A crop-spraying drone weighs its liquid tank on three load cells, and this piece carries the rear cell across the gap between two side beams whose inner faces stand 284 mm apart. From a datum midway between those faces and midway between the bolts, two M5 bolts enter each end, 20.5 mm above and below; the cell's 16 × 60 mm foot lies across the drone on a level seat 26.5 mm up, held by 4.2 mm tapping screws 24 mm either side of centre, and the tank presses its ball 33 mm above that seat with up to 270 N down and 72 N toward the tail. Tank and battery leave 14 mm ahead of the datum and 20 mm behind it, rain and crop chemicals reach the piece, and 50,000 are needed a year.

The same section serves the whole 284 mm, so I extrude it in 6063-T6, saw it, tap the ends and powder-coat it. The top flange is 16 mm wide, just the cell's foot, which keeps the beam inside the gap between tank and battery.

Below it the section is an I. Two chords 8.6 mm wide leave 1.8 mm of metal on either side of each M5 thread, and a 3 mm web joins them. The depth, 51.5 mm, follows from the bolts and the seat. The bolts matter because the tank's rearward push acts 59 mm above the datum and tries to roll the beam: 72 N × 59 mm = 4.2 N m, of which each end's pair resists half, 2.1 N m, over 41 mm.

Bending is slight. 270 N at mid-span gives 19 N m, or about 6 MPa, and the beam sags some 0.02 mm. Sideways it is softer: 72 N gives 5.1 N m about the narrow axis, which adds roughly 20 MPa and bends it about 0.2 mm toward the tail. Because the push acts above the section, it also twists the beam about 0.3° at mid-span, which carries the ball some 0.2 mm further. The stresses are small against a yield near 170 MPa; the effect on the weighing is to be tested. The cell's screws get 3.3 mm blind pilots, 7 mm deep.

The part in CadQuery (millimetres):

```python
"""Middle beam."""

import math
import cadquery as cq

BEAM_X = 142
MIDDLE_H, MIDDLE_PORT = 50, 20.5
MIDDLE_W = 16
CELL_HOLES = (-24, 24)
MIDDLE_TOP = 26.456
PITCH = 0.8  # M5
TIP = math.tan(math.radians(59))

half = [
    (MIDDLE_W / 2, MIDDLE_TOP),
    (MIDDLE_W / 2, MIDDLE_TOP - 3),
    (4.3, MIDDLE_TOP - 4),
    (4.3, MIDDLE_PORT - 3),
    (1.5, MIDDLE_PORT - 6),
    (1.5, 6 - MIDDLE_PORT),
    (4.3, 3 - MIDDLE_PORT),
    (4.3, -MIDDLE_H / 2),
]
section = half + [(-y, z) for y, z in reversed(half)]

beam = cq.Workplane("YZ").polyline(section).close().extrude(BEAM_X, both=True)
beam = beam.edges("|X").edges(cq.selectors.BoxSelector((-1, -10, MIDDLE_TOP - 5), (1, 10, MIDDLE_TOP + 1))).fillet(1)
beam = beam.edges("|X").edges(cq.selectors.BoxSelector((-1, -10, -MIDDLE_H), (1, 10, MIDDLE_PORT - 2))).fillet(2)

# a blind thread has three pitches of plain hole under it
core = (5 - PITCH) / 2
drilled_depth = 11 + 3 * PITCH
tapped = (
    cq.Workplane("XY")
    .polyline([(0, 0), (0, 2.5), (11, 2.5), (11, core), (drilled_depth, core), (drilled_depth + core / TIP, 0)])
    .close()
    .revolve(360, (0, 0), (1, 0))
    .translate((-BEAM_X, 0, 0))
)
for z in (MIDDLE_PORT, -MIDDLE_PORT):
    port = tapped.translate((0, 0, z))
    beam = beam.cut(port).cut(port.mirror("YZ"))

cell_hole = (
    cq.Workplane("XZ")
    .polyline([(0, 0), (1.65, 0), (1.65, -7), (0, -7 - 1.65 / TIP)])
    .close()
    .revolve(360, (0, 0), (0, 1))
)
for x in CELL_HOLES:
    beam = beam.cut(cell_hole.translate((x, 0, MIDDLE_TOP)))

result = beam
```
